Please design the member that carries the shade of a swing-arm wall lamp from its elbow.

At the elbow, a spigot 10.6 mm in diameter and 10 mm long points straight down from a 14.4 mm shoulder. At the other end, 255 mm to the side and 85 mm lower, a lamp stud points down; its 10.6 mm spigot occupies the space from 2 to 12 mm above your lower end. The shade's yoke is clamped up against that end face. Both axes are upright.

Three leads, each 1.9 mm thick, must run hidden from end to end, without sharp turns. Shade and socket weigh 0.26 kg. Someone may pull sideways with 10 N at the shade's hem, 187 mm below your lower end, or load the elbow's stop with 5 N m. It is handled and seen daily, in a dry room; bright finish. 3,000 a year.

A bent tube does everything here: it carries, hides the leads and fits over both spigots. I take stock steel tube, S355, 12.7 by 1 mm, whose 10.7 mm bore leaves 0.1 mm on the spigots for braze.

The pull at the hem acts 272 mm below the elbow end, so with the dead weight it brings about 3.5 N m. The tube's modulus is 100 mm³: 35 MPa. The stop's 5 N m gives 50 MPa.

The tube rises 35 mm to the elbow and drops 50 mm to the stud, with two bends of 24 mm radius, nearly two diameters. That leaves straight ends of 11 and 26 mm, so the 10 mm elbow spigot and the sunk stud both sit in round, unbent tube. The leads pass the bends easily. It is polished, and plated once both ends are brazed.

The part in OpenSCAD (millimetres):

```openscad
/*
Outer arm, z up. The origin is where the elbow's axis meets the middle line of the long run,
35 mm below the upper end and 50 mm above the lower end.
*/

$fn = 96;

TUBE_D = 12.7;
BEND_R = 24;
OUTER_SPAN = 255;
ELBOW_LEG = 35;
HEAD_LEG = 50;
ARM_WALL = 1;

eps = 0.01;

// Quarter bend about the origin, from +x to +y
module bend(d) {
    rotate_extrude(angle = 90)
        translate([BEND_R, 0])
            circle(d = d);
}

// Solid rod along the arm's middle line, longer by extra at both ends
module path(d, extra = 0) {
    rotate([90, 0, 0]) {
        // elbow leg
        translate([0, BEND_R - eps, 0])
            rotate([-90, 0, 0])
                cylinder(d = d, h = ELBOW_LEG - BEND_R + eps + extra);

        translate([BEND_R, BEND_R, 0])
            rotate([0, 0, 180])
                bend(d);

        // long run
        translate([BEND_R - eps, 0, 0])
            rotate([0, 90, 0])
                cylinder(d = d, h = OUTER_SPAN - 2 * BEND_R + 2 * eps);

        translate([OUTER_SPAN - BEND_R, -BEND_R, 0])
            bend(d);

        // head leg
        translate([OUTER_SPAN, -HEAD_LEG - extra, 0])
            rotate([-90, 0, 0])
                cylinder(d = d, h = HEAD_LEG - BEND_R + eps + extra);
    }
}

module tube() {
    difference() {
        path(TUBE_D);
        path(TUBE_D - 2 * ARM_WALL, extra = 1);
    }
}

tube();
```
